On each side of a robot's idler wheel, something must keep the wheel and its 8 mm axle, which does not turn, central between the hull wall and an outer plate and, on the inner side, cover a slot in the hull wall against dirt. The wheel's bearings are pressed on the axle. On either side the bearing's inner ring, 12.5 mm across, lies 5.9 mm from the wall or plate, and a guide ring with a 36 mm bore turns round this space, from 0.3 to 5.2 mm beyond the bearing's face. The slot is 12 mm high and runs from 9 mm behind the axle's normal place to 15 mm ahead of it, while the axle may move 1 mm back and 7 mm forward; side loads reach 120 N, no grease is wanted, and 800 pieces are needed a year.

One piece does both jobs: a nose against the bearing and a disc against the wall or plate. It rubs along the wall or plate as the axle moves, so it is acetal, which slides dry on steel. It is turned nose outward, drilled and parted off.

- At either end of the travel the slot's far corner is √(16² + 6²) = 17.1 mm from the axle. The disc's radius of 17.5 mm still covers it, and leaves 0.5 mm inside the turning guide ring.
- The nose is 11 mm across, so it touches only the inner ring and not the seal.
- The whole piece is 5.7 mm long, which leaves 0.2 mm of end play on each side. The disc takes 2 mm of that and spreads the side load over the wall or plate.
- The 8.1 mm bore slips over the axle.

CAD program (build123d, mm):

```python
"""Idler spacer. Its nose stands on the bearing's inner ring at z = 0; its disc runs in the flange's bore and covers the slot."""

from build123d import *

BELT_W = 30
WHEEL_W = BELT_W + 1.2
RECESS_DEPTH = 4
FLANGE_BORE = 36
HUB_HALF = WHEEL_W / 2 - RECESS_DEPTH
TRACK_ROOM = 35  # between wall and outer plate
COLLAR_D = 11
SPACER_BORE, SPACER_DISC, IDLER_PLAY = 8.1, (FLANGE_BORE - 1, 2), 0.2  # the disc shuts the hull wall's slot over the axle's whole travel; end play on each side


def turned(profile):
    """A solid of revolution about z through (radius, z) corners."""
    with BuildPart() as solid:
        with BuildSketch(Plane.XZ):
            with BuildLine():
                Polyline(*profile, close=True)
            make_face()
        revolve(axis=Axis.Z)
    return solid.part


bore, nose, disc, end = SPACER_BORE / 2, COLLAR_D / 2, SPACER_DISC[0] / 2, TRACK_ROOM / 2 - HUB_HALF - IDLER_PLAY

result = turned([(bore, 0), (nose, 0), (nose, end - SPACER_DISC[1]), (disc, end - SPACER_DISC[1]), (disc, end), (bore, end)])
```
